- One sheet of the U-shaped iron core of a 6 W, 50 Hz synchronous pump motor. A two-pole magnet turns between the tips of the U and must start by itself.
- Datum: the magnet's axis, with x pointing out of the U's open end.
- Magnet: 12 mm across, in a plastic well up to 15.6 mm outside.
- Two coil bobbins slide on over the tips, centred at y ±7.6, from x −22.9 to −8.1. Their openings are 6.7 mm wide and 15.6 mm high.
- Case: x −28.2 to 5.3, y ±11.3.
- The sheets must hold together as a stack until they are potted.
- 30 per motor, 1,800,000 a year.

Thirty sheets of 0.5 mm make 15 mm, which leaves 0.6 mm in the bobbins for the stack's tolerance; 0.25 mm pegs on the end sheet would leave only 0.35 mm. M400-50A electrical steel, bought with its insulating coat, keeps eddy currents small at 50 Hz. At 1.8 million a year a progressive die is the only sensible process.

The legs are 6.5 mm wide, to pass through the bobbins, and the yoke is 5.2 mm. The pole faces form a 15.8 mm bore, just clear of the well.

A plain bore could let the magnet rest where the field has no grip on it. Two opposite quarters are therefore cut 0.5 mm deeper, which parks the magnet to one side. At the thinnest place 2.45 mm of iron is left there.

Four dimples, 2 mm across and 0.25 mm deep, are half-sheared into every sheet of a core but the end one. The die presses them into the next sheet, so the core leaves it in one piece, with no rivets or weld to short the sheets. Pegs on all thirty sheets would also lock each core onto the next core in the die. The end sheet, whose pegs would stand free, therefore has four 2 mm holes right through instead, which hold its neighbour's pegs as the pits do. The die has a stage that pierces them in one sheet of every core. The program draws both sheets; its result is the common one. The die must end each core by its measured height, to within half a sheet, and not at a fixed count: strip may be 8% over its thickness, and thirty such sheets would make 16.2 mm, too high for the bobbins.

The part in FreeCAD (millimetres):

```python
"""Lamination."""

import FreeCAD as App
import Part
from FreeCAD import Vector

PUMP_X = 18.5
SHEET = 0.5
LEG_Y = 7.6
LEG_W = 6.5
POLE_R = 7.9
POLE_STEP = 0.5
DIMPLE_X, DIMPLE_D, DIMPLE_H = (-25, -9), 2, 0.25  # they interlock the sheets
YOKE_X, BOBBIN_X, POLE_X = -9.6, (-4.4, 10.4), 23.5
SIDES = (1, -1)


def rounded_plate(x, length, width, radius):
    plate = Part.makeBox(length, width, SHEET, Vector(x, -width / 2, 0))
    uprights = [e for e in plate.Edges if abs(e.tangentAt(e.FirstParameter).z) > 0.9]
    return plate.makeFillet(radius, uprights)


def stator_outline():
    """A U about the rotor's axis; the step in each pole face parks the magnet so that it starts."""
    length = POLE_X - YOKE_X
    shape = rounded_plate(YOKE_X - PUMP_X, length, 2 * LEG_Y + LEG_W, 0.8)
    slot = rounded_plate(BOBBIN_X[0] - PUMP_X, length, 2 * LEG_Y - LEG_W, 0.3)
    shape = shape.cut(slot).cut(Part.makeCylinder(POLE_R, SHEET))
    for angle in (0, 180):
        step = Part.makeCylinder(POLE_R + POLE_STEP, SHEET, Vector(0, 0, 0), Vector(0, 0, 1), 90)
        shape = shape.cut(step.rotated(Vector(0, 0, 0), Vector(0, 0, 1), angle))
    return shape


DIMPLES = [(x, LEG_Y * s) for x in DIMPLE_X for s in SIDES]


def dimple_pegs():
    return [Part.makeCylinder((DIMPLE_D + 0.02) / 2, DIMPLE_H, Vector(x, y, SHEET)) for x, y in DIMPLES]


def make_lamination():
    # the strip is sold with its insulating coat
    # Half-sheared dimples: the die presses each sheet's pegs into the pits of the next
    pits = [Part.makeCylinder(DIMPLE_D / 2, DIMPLE_H, Vector(x, y, 0)) for x, y in DIMPLES]
    sheet = stator_outline().cut(pits)
    return sheet.fuse(dimple_pegs()).removeSplitter()


result = make_lamination()
Part.show(result)
```
